Upper of two plates that hold three hinged propeller blades on a motor. Datum: the rotor axis.
- The lower hub has an 18 mm boss on which this plate rests. Three M3 screws on a 13 mm circle, in line with the blades, pass through both into the motor.
- The motor shaft, 5 mm, centres it.
- Each blade turns on a screw with a 4 mm shoulder, 25 from the axis, 120° apart, put in from above. A 9 mm nylon washer runs against the plate's underside.
- The screw's shoulder allows exactly 2 mm of plate here.
- At 9,000 rpm each blade pulls outward with 500 N, of which 275 N reaches this plate.
- Outdoors; 1,200 a year.

Three pulls of 275 N, 120° apart, balance within the plate, so a flat three-armed star is enough. It is laser-cut from 2 mm 7075-T6. The holes are drilled afterwards, because the pivots' places decide how well the propeller balances. Tumbling takes off the edges, and anodising follows.

The arms are 10.5 mm wide, enough to back the whole 9 mm washer. Beside a pivot hole 6.45 mm of width remain, so the stress is 275 / (6.45 × 2), about 21 MPa. Between the arms the outline sweeps round at 20 mm radius, without a sharp corner near the screw holes.

The centre bore is 5.05 and the pivot bores are 4.05, close fits that locate the plate on the shaft and the blades on the plate. The M3 holes are 3.4, so the screws clamp without fighting those fits. A 0.3 chamfer on top of each pivot bore leads the shoulder in.

CAD program (CadQuery, mm):

```python
"""Hub plate."""

import math
import cadquery as cq

M3_CUT = 3.4
LEAD_IN = 0.3
PIVOT_R = 25
HUB_ARM_W = 10.5
HUB_WAIST_R = 20
HUB_PLATE_T = 2
HUB_SCREW_R = 6.5
HUB_BORE, HUB_PIVOT_BORE = 5.05, 4.05


def circle_of(radius, count, start=0):
    return [(radius * math.cos(a), radius * math.sin(a)) for a in (math.radians(start + 360 * k / count) for k in range(count))]


HUB_HOLES, PIVOTS = circle_of(HUB_SCREW_R, 3), circle_of(PIVOT_R, 3)

thickness = HUB_PLATE_T
screw_hole = M3_CUT

arm = cq.Workplane("XY").center(PIVOT_R / 2, 0).slot2D(PIVOT_R + HUB_ARM_W, HUB_ARM_W).extrude(thickness)

hub = (
    arm.union(arm.rotate((0, 0, 0), (0, 0, 1), 120))
    .union(arm.rotate((0, 0, 0), (0, 0, 1), 240))
    .edges("|Z")
    .filter(lambda e: math.hypot(e.Center().x, e.Center().y) < HUB_ARM_W)
    .fillet(HUB_WAIST_R)
)

hub = (
    hub.faces(">Z")
    .workplane(origin=(0, 0, thickness))
    .hole(HUB_BORE)
    .pushPoints(HUB_HOLES)
    .hole(screw_hole)
    .pushPoints(PIVOTS)
    .cskHole(HUB_PIVOT_BORE, HUB_PIVOT_BORE + 2 * LEAD_IN, 90)
)

result = hub
```
